Front half of the right-hand rail that carries a 50 kg rack switch; 2,000 a year.

Datum: rack's middle (x), switch's lower edge (z); the front post's rear face is at y = 24. In mm.

- Post: edge x = 225; M5 at x = 232.55, z = 4.95, 20.83, 36.7, 49.4, 65.28. A nut plate behind takes M2 screws at x = 236.2, z = 13.2, 27.2, 43.1, 57.1.
- Rear half: lies outside x = 225, with M4 threads 400 and 430 ahead of the rear post at z = 57, 330 and 360 at z = 20. Posts: 600 to 900 apart.
- A shelf is welded inside, z = 3.6 to 10.5, and carries 245 N.
- Chassis: wall x = 218; a bracket reaches x = 222.2 as far back as y = 75. Hold down its strip (x = 219.1 to 222.7, top z = 64.5).
- Stop the switch after 350: a sprung leaf at z = 38 has a window 10 high, rear edge at y = 402 when home.

The rail is a web of 1.5 mm steel DC01 between the strip and the post's edge, with a flange on the post. Turret punching makes its many holes without special tools; it is then braked, and zinc plated after the shelf is welded on.

- **Reach:** slots 4.5 mm high run from y = 191 to 527 and from 261 to 597. At 600 and at 900 mm the end screws keep 1 mm to spare.
- **Strength:** a central 245 N over 900 mm gives 55 Nm, or 59 MPa on the slotted web, taken without its lip.
- **Hold-down:** a lip bent inward passes 0.5 mm over the strip. It starts at y = 80, behind the chassis's bracket.
- **Stop:** a lanced catch, 8 mm high, stands 1.4 mm inward with its edge at y = 52, which is 402 less 350.
- **Flange:** the M2 holes are countersunk, so it lies flat on the post.

The web is flush with the post's edge, so it has no side clearance where it passes a near rear post.

The part in CadQuery (millimetres):

```python
"""Right rail."""

import cadquery as cq

M4_CLEAR = 4.5
M5_CLEAR = 5.5
HEIGHT = 175
RACK_X, FLANGE_X, OPENING = 465.1 / 2, 240.2, 450
RACK_Z = [z - (4 * 44.45 - HEIGHT) / 2 for z in (6.35, 22.23, 38.1, 50.8, 66.68)]
RAIL_T, RAIL_H = 1.5, 86
RAIL_Y, RAIL_SPANS = (24, 770), (600, 900)  # between the rack's posts as drawn, and the depths that the rails slide to
RAIL_L = 720
RAIL_CLAMPS = {57: (400, 430), 20: (330, 360)}
NUT_SCREWS = [(3.65, z) for z in (13.2, 27.2, 43.1, 57.1)]
STRIP_Z = 38
STRIP_H = 53
LIP_Y, LIP_Z, LIP_W = 80, STRIP_Z + STRIP_H / 2 + 0.5, 6.2  # the rail's lip holds the slide strip down
CATCH_Y = 52
CATCH = (8, 10, 1.4)
CATCH_GAP = 0.6


def block(xs, ys, zs):
    size = [max(v) - min(v) for v in (xs, ys, zs)]
    return cq.Workplane("XY").box(*size, centered=False).translate((min(xs), min(ys), min(zs)))


def about(middle, size):
    return middle - size / 2, middle + size / 2


def rail_member(outside, post, length):
    """A web with a flange on the post from which it runs."""
    web, end = outside - RAIL_T, post + length
    return (
        cq.Workplane("XY")
        .moveTo(web, end)
        .lineTo(web, post + 2 * RAIL_T)
        .tangentArcPoint((2 * RAIL_T, -2 * RAIL_T))
        .lineTo(FLANGE_X, post)
        .lineTo(FLANGE_X, post + RAIL_T)
        .lineTo(outside + RAIL_T, post + RAIL_T)
        .tangentArcPoint((-RAIL_T, RAIL_T))
        .lineTo(outside, end)
        .close()
        .extrude(RAIL_H)
        .copyWorkplane(cq.Workplane("XZ", origin=(0, post, 0)))
        .pushPoints([(RACK_X, z) for z in RACK_Z])
        .hole(M5_CLEAR)
        .pushPoints([(RACK_X + x, z) for x, z in NUT_SCREWS])
        .cskHole(2.4, 4.5, 90)
    )


outside, end, top = OPENING / 2, RAIL_Y[0] + RAIL_L, LIP_Z + RAIL_T
web, root, rise = outside - RAIL_T, CATCH_Y + CATCH_GAP - CATCH[1], CATCH[2]

rail = rail_member(outside, RAIL_Y[0], RAIL_L)
rail = rail.cut(block((web, outside), (LIP_Y - 3, end), (top - 4, RAIL_H)))

lip = (
    cq.Workplane("XZ", origin=(0, end, 0))
    .moveTo(outside, top - 6)
    .lineTo(outside, top - 2 * RAIL_T)
    .tangentArcPoint((-2 * RAIL_T, 2 * RAIL_T))
    .lineTo(outside - LIP_W, top)
    .lineTo(outside - LIP_W, top - RAIL_T)
    .lineTo(web - RAIL_T, top - RAIL_T)
    .tangentArcPoint((RAIL_T, -RAIL_T))
    .lineTo(web, top - 6)
    .close()
    .extrude(end - LIP_Y)
)
rail = rail.union(lip)

for z, (near, far) in RAIL_CLAMPS.items():  # slots
    ys = (RAIL_Y[0] + RAIL_SPANS[0] - far - 3, RAIL_Y[0] + RAIL_SPANS[1] - near + 3)
    rail = rail.cut(block((web, outside), ys, about(z, M4_CLEAR)))

# catch, lanced
step = (
    cq.Workplane("XY", origin=(web, 0, STRIP_Z - CATCH[0] / 2))
    .polyline([(0, root), (0, CATCH_Y), (-rise, CATCH_Y), (-rise, root + rise)])
    .close()
    .extrude(CATCH[0])
)
rail = rail.union(step).cut(step.translate((RAIL_T, 0, 0)))
rail = rail.cut(block((web, outside), (CATCH_Y, CATCH_Y + CATCH_GAP), about(STRIP_Z, CATCH[0])))

result = rail
```
